A sweeper's hopper has a wedge-shaped nose into which dirt is sucked from below, and this part is the bottom of that nose. Take the centre of the inlet as datum. An inlet pipe, 180 mm outside and 174 mm inside, stands on the part there. Below, a foam ring of 174 × 220 mm seals against it and parts whenever the hopper tips. The nose's 4 mm walls stand on it; their outer faces run from about 101 mm either side, 114 mm ahead, to about 506 mm either side, 238 mm behind. At the back it rests on the hopper's 4 mm front wall, which lies 237 to 241 mm behind the datum. The fan pulls a vacuum of up to 4 kPa, and wet, salty grit lies on it. 200 a year.

The neighbours draw most of the outline: a trapezium, 206 mm wide in front, 1,012 mm at the back and 355 mm deep. What remains is how it meets them.

It lies under the nose walls and on top of the front wall, so every seam is a simple weld along an edge. Along the slanting flanks it stands 1 to 2 mm outside the walls, which gives the weld a ledge.

The hole is 174 mm, the pipe's bore and not its outside. The pipe therefore stands on the plate, dirt meets no step, and the foam ring below finds a flat, unbroken face across its whole width.

Stainless 304 outlasts painted steel under wet grit, but salt that is left lying pits it, first along the welds. The nose must therefore be rinsed out after each shift on salted roads; where that can't be relied on, the plate should be 316L, which resists pitting better. At 4 mm it matches the walls, so it welds without burning through. Laser cutting gives the blank; there is no bend, because a fold near the ring would spoil the seal.

CAD program (CadQuery, mm):

```python
"""Nose floor. The inlet's centre is at x = 0, y = 680, and -y is ahead; the underside lies at z = 1200."""

import cadquery as cq


def both(points):
    """A half outline and its mirror image."""
    return [*points, *((-p[0], *p[1:]) for p in reversed(points) if p[0])]


DUCT_D = 180
PIVOT_Y = 680
RISER_TOP = 1193
GASKET_T = 10
GASKET_SQUEEZE = 3
HOPPER_W = 510
SHELL = 4
HOPPER_FRONT = 917
NOSE_FLOOR, HOPPER_NOSE = RISER_TOP + GASKET_T - GASKET_SQUEEZE, (100, 570)

floor = (
    cq.Workplane("XY", origin=(0, 0, NOSE_FLOOR))
    .polyline(both([
        (HOPPER_NOSE[0] + 3, HOPPER_NOSE[1] - 4),
        (HOPPER_W - SHELL, HOPPER_FRONT - 2),
        (HOPPER_W - SHELL, HOPPER_FRONT + SHELL),
    ]))
    .close()
    .moveTo(0, PIVOT_Y)
    .circle((DUCT_D - 6) / 2)
    .extrude(SHELL)
)

result = floor
```
